- A fingertip uses this part to draw a sprung lock bolt back by 3 mm and free a drone's folding arm.
- Datum: the bolt's underside; "out" is toward the arm.
- Bolt: 4.7 mm thick, with two vertical holes of 1.25 mm, 4 mm apart. In its top is a bed 1.4 mm deep, from 3.3 mm behind the holes to 1.6 mm in front; in its floor the holes are countersunk to 2.4 mm at 90°. The bolt slides right under a fixed lid.
- Hub below: a slot 8.4 mm wide, from 3.6 mm behind the holes to 1.3 mm in front, down to 6.1 mm under the datum. The finger comes from outside, below that.
- Load: about 8 N inward at the finger, thousands of times.
- The bolt is PTFE-coated, so adhesive won't hold on it.
- Outdoors, thin gloves; 480 a year.

Glue is ruled out and a lid runs over the bolt, so the part must lock by its own shape within a 1.4 mm bed. A bent wire does that.

I use 1.2 mm spring wire in 301, bent to a U with legs 4 mm apart. The straight legs go up through the bolt's holes, and only then are their ends bent back into the bed, at a radius of 1.5 mm with 1.3 mm of straight end. The wire's top lies 0.2 mm below the lid.

Below, the loop reaches about 7.7 mm under the hub. Its foot leans outward by 28°, toward the finger, and ends in a round bow of 2 mm radius without a sharp end.

At the bolt's underside, 8 N on a lever of 13 mm, shared by two legs of 0.17 mm³ section modulus, gives about 310 MPa. Spring wire takes that without setting.

The model, in CadQuery:

```python
"""Release loop. Its legs pass through the bolt and are bent over. Origin: between the legs, level with the hooks."""

import math
import cadquery as cq

LOOP_HALF = 2
LOOP_WIRE = 1.2
LOOP_HOOK_R = 1.5
LOOP_HOOK_L = 1.3
LOOP_DROP, LOOP_LEAN, LOOP_BEND_R, LOOP_SLANT = 12.5, 28, 2, 2.2


def release_loop():
    way = cq.Vector(math.sin(math.radians(LOOP_LEAN)), 0, -math.cos(math.radians(LOOP_LEAN)))
    knee = cq.Vector(LOOP_BEND_R + LOOP_BEND_R * way.z, 0, -LOOP_DROP - LOOP_BEND_R * way.x)
    foot = knee + way * LOOP_SLANT
    tip = -LOOP_HOOK_R - LOOP_HOOK_L

    path = (
        cq.Workplane("XZ", origin=(0, LOOP_HALF, 0))
        .moveTo(tip, 0)
        .lineTo(-LOOP_HOOK_R, 0)
        .tangentArcPoint((0, -LOOP_HOOK_R), relative=False)
        .lineTo(0, -LOOP_DROP)
        .tangentArcPoint((knee.x, knee.z), relative=False)
        .lineTo(foot.x, foot.z)
    )
    leg = cq.Workplane("YZ", origin=(tip, LOOP_HALF, 0)).circle(LOOP_WIRE / 2).sweep(path)
    bow = (
        cq.Workplane(cq.Plane(origin=foot, xDir=(0, 1, 0), normal=way))
        .moveTo(LOOP_HALF, 0)
        .circle(LOOP_WIRE / 2)
        .revolve(180, (0, 0, 0), (0, -1, 0))
    )
    return bow.union(leg).union(leg.mirror("XZ"))


result = release_loop()
```
